On a robot's lift shaft a pinion sits next to a ball bearing. An end screw clamps the two together, and a ring is needed between them.

- Shaft: 25 mm diameter where the ring sits. It steps down to 22 mm for the pinion, 0.2 mm short of the pinion's hub.
- Gap from the bearing's face to the pinion's hub: 8 mm.
- The bearing's inner ring is 32 mm across at its face. Nothing may touch the seal or the outer ring, which stand still.
- The pinion's hub is 40 mm across.
- The ring turns inside a fixed 41 mm hole.
- Clamping force: about 10 kN.
- Sixty a year.

The ring may only touch the bearing's inner ring, so its outside must stay under 32 mm. I choose 30 mm, which also leaves 5.5 mm all round in the fixed hole.

The bore is 25.1 mm, so the ring slides over the bearing seat without a press. Length is the size that matters: 8 mm, +0.1/0, with both faces turned square, because any tilt would bend the clamped stack. The ring must not be short: the shaft's step lies only 0.2 mm behind the hub, and the bearing itself may be 0.12 mm narrow, which leaves 0.08 mm. Beyond that the pinion would seat on the step and the bearing would be loose.

After 0.3 mm chamfers about 160 mm² of face is left. Under 10 kN that is 63 MPa, easy for C45, and aluminium would mark more readily each time the pinion is changed. It is turned and parted off from bar.

CAD program (CadQuery, mm):

```python
"""Shaft spacer."""

import cadquery as cq

LEAD_IN = 0.5
BEARINGS = {6002: (15, 32, 9), 6005: (25, 47, 12), 6902: (15, 28, 7)}
SHOULDER_D = 30
SHAFT_SPACER_L = 8


def spun(outside, inside):
    """A round body from its outer and inner contours, each as (diameter, z) with z rising."""
    points = [(d / 2, z) for d, z in [*outside, *inside[::-1]]]
    return cq.Workplane("XZ").polyline(points).close().revolve(360, (0, 0), (0, 1))


def barrel(d, z0, z1, edge=LEAD_IN):
    return [(d - 2 * edge, z0), (d, z0 + edge), (d, z1 - edge), (d - 2 * edge, z1)]


def bore(d, z0, z1, edge=LEAD_IN):
    return [(d + 2 * edge, z0), (d, z0 + edge), (d, z1 - edge), (d + 2 * edge, z1)]


SHAFT_SPACER = barrel(SHOULDER_D, 0, SHAFT_SPACER_L, 0.3), bore(BEARINGS[6005][0] + 0.1, 0, SHAFT_SPACER_L, 0.3)

result = spun(*SHAFT_SPACER)
```
